This strut ties one landing leg of a drone to a central hub, so that the legs cannot splay. Datum: the hub's middle; x runs horizontally out to the leg, z up.

- Hub: two clamped shells with an 18.04 mm bore, gripping out to x 60. A vertical M4 bolt crosses at x 44.
- The next strut leaves the same middle 73.7° away; the two must not touch.
- Leg: two cheeks 18.2 mm apart, with an M4 cross bolt at x 370. Its axis is square to x and 5.2° off horizontal, higher on the left when looking outward.
- Keep the end within 12 mm beyond that bolt; the leg's sleeve follows.
- Load: 360 N pull in a hard landing.
- Wet, dusty, knocked by crops.
- 20,000 a year.

The hub's bore and the cheeks both call for 18 mm outside, so the free choices are wall and ends. I take drawn 6061-T6 tube with a 1 mm wall.

At a bolt hole about 45 mm² remains, and 360 N gives 8 MPa. The bolt presses on two walls: 360/(2 × 4 × 1) = 45 MPa. Both are low, so a thicker wall would only add weight. This one weighs about 52 g.

The tube starts at x 20. Two 18 mm struts at 73.7° touch if they begin at x 12, so there is room to spare. It ends at x 379, leaving 9 mm beyond the bolt's centre and clearing the sleeve.

The work is two saw cuts and two 4.1 mm cross holes. The outer hole is turned 5.2° so the bolt enters both cheeks squarely.

The model, in build123d:

```python
"""Front left spoke."""

import math
from collections import namedtuple
from build123d import *

UP = (0, 0, 1)
DOWN = (0, 0, -1)
FORE = (1, 0, 0)
LEFT = (0, 1, 0)
RIGHT = (0, -1, 0)
CUT = Mode.SUBTRACT
Hole = namedtuple("Hole", "at along d depth tap ream sink pitch", defaults=(0, 0, 0, 0))
FRAME_Z, FRAME_H = 525, 70
FRAME_LOW = FRAME_Z - FRAME_H / 2
PLATE_T = 2.5
PLATE_LOW = FRAME_LOW - PLATE_T
LEG_TOP, SKID_Y, SKID_ENDS = (262, 181), 270, {1: 310, -1: -390}
BUMPER_D = 36
SKID_Z = BUMPER_D / 2
CHEEK_X = 30
BRACE_Z, SPOKE_D, SPOKE_WALL, SPOKE_START, SPOKE_BOLT_R = 175, 18, 1, 20, 44


def slope(angle):
    return math.tan(math.radians(angle))


def facing(at, way):
    """The plane through a point that looks along a direction; its own X is X, or Y if it looks along X."""
    way = Vector(way).normalized()
    side = Vector(LEFT if abs(way.X) > 0.99 else FORE)
    return Plane(origin=at, x_dir=side - way * side.dot(way), z_dir=way)


def outline(points, r=0):
    """A closed outline with rounded corners; a third number gives a corner its own radius."""
    turning = sum(a[0] * b[1] - a[1] * b[0] for a, b in zip(points, points[1:] + points[:1]))
    with BuildSketch(mode=Mode.PRIVATE) as sketch:
        Polygon(*[p[:2] for p in points[::1 if turning > 0 else -1]], align=None)
        for p in points:
            if radius := p[2] if len(p) > 2 else r:
                fillet(sketch.vertices().sort_by_distance((*p[:2], 0))[0], radius)
    return sketch.sketch


def post(at, way, d, depth, draft=0, mode=Mode.ADD):
    """A round boss or hole, narrowing by its draft."""
    plane = facing(at, way)
    return add(Solid.make_cone(d / 2, max(d / 2 - depth * slope(draft), 0), depth, plane) if draft else Solid.make_cylinder(d / 2, depth, plane), mode=mode)


def revolved(profile, at, way):
    return facing(at, way).location * revolve(Plane.XZ * outline(profile), Axis.Z, mode=Mode.PRIVATE)


def drilled(holes):
    """Drilled holes with their points; a thread stops three pitches short of the hole's end."""
    tools = []
    for h in holes:
        r = (h.ream or h.d) / 2
        wall = [(h.tap / 2, 0), (h.tap / 2, thread_depth(h)), (r, thread_depth(h))] if h.tap else [(r, 0)]
        if h.sink:
            wall[:1] = [(h.sink / 2, 0), (wall[0][0], h.sink / 2 - wall[0][0])]
        tools.append(revolved([(0, 0), *wall, (r, h.depth), (0, h.depth + 0.3 * h.d)], h.at, h.along))
    add(tools, mode=CUT)


def thread_depth(hole):
    return round(hole.depth - 3 * (hole.tap - hole.d), 1)


def spot(place, point):
    return tuple((place * Pos(*point)).position)


def heading(place, way):
    return tuple((place * Pos(*way)).position - place.position)


def leg_line(sx, sy):
    """The top of a leg, and the corner of the skid below it."""
    return Vector(sx * LEG_TOP[0], sy * LEG_TOP[1], PLATE_LOW), Vector(SKID_ENDS[sx], sy * SKID_Y, SKID_Z)


def brace_point(sx, sy):
    top, foot = leg_line(sx, sy)
    return top + (foot - top) * ((top.Z - BRACE_Z) / (top.Z - foot.Z))


BRACE = (brace_point(1, 1) + brace_point(-1, -1)) / 2


def leg_place(sx, sy):
    """Z down the leg, X toward the brace."""
    top, foot = leg_line(sx, sy)
    down, inward = (foot - top).normalized(), BRACE - brace_point(sx, sy)
    return Plane(top, x_dir=inward - down * inward.dot(down), z_dir=down).location


def spoke_place(sx, sy):
    """X along the spoke from the brace's middle, Z up."""
    return Plane(BRACE, x_dir=brace_point(sx, sy) - BRACE, z_dir=UP).location


def spoke_reach(sx):
    """From the brace's middle to the bolt in the leg tee."""
    spoke = brace_point(sx, 1) - BRACE
    return spoke.length - CHEEK_X / -spoke.normalized().dot(Vector(heading(leg_place(sx, 1), FORE)))


def tee_distance(sx):
    return spot(leg_place(sx, 1).inverse() * spoke_place(sx, 1), (spoke_reach(sx), 0, 0))[2]


def tee_place(sx, sy):
    return leg_place(sx, sy) * Pos(0, 0, tee_distance(sx))


def cross_hole(x, z, width):
    return Hole((x, width / 2 + 1, z), RIGHT, 4.1, width + 3)


def spoke_end(sx):
    return round(spoke_reach(sx) + 9)


def spoke_holes(sx, sy):
    frame, hole = spoke_place(sx, sy).inverse() * tee_place(sx, sy), cross_hole(CHEEK_X, 0, SPOKE_D)
    return [Hole((SPOKE_BOLT_R, 0, SPOKE_D / 2 + 1), DOWN, hole.d, hole.depth), hole._replace(at=spot(frame, hole.at), along=heading(frame, hole.along))]


sx = 1
sy = 1

with BuildPart() as tube:
    post((SPOKE_START, 0, 0), FORE, SPOKE_D, spoke_end(sx) - SPOKE_START)
    post((SPOKE_START, 0, 0), FORE, SPOKE_D - 2 * SPOKE_WALL, spoke_end(sx) - SPOKE_START, mode=CUT)
    drilled(spoke_holes(sx, sy))

result = tube.part
```
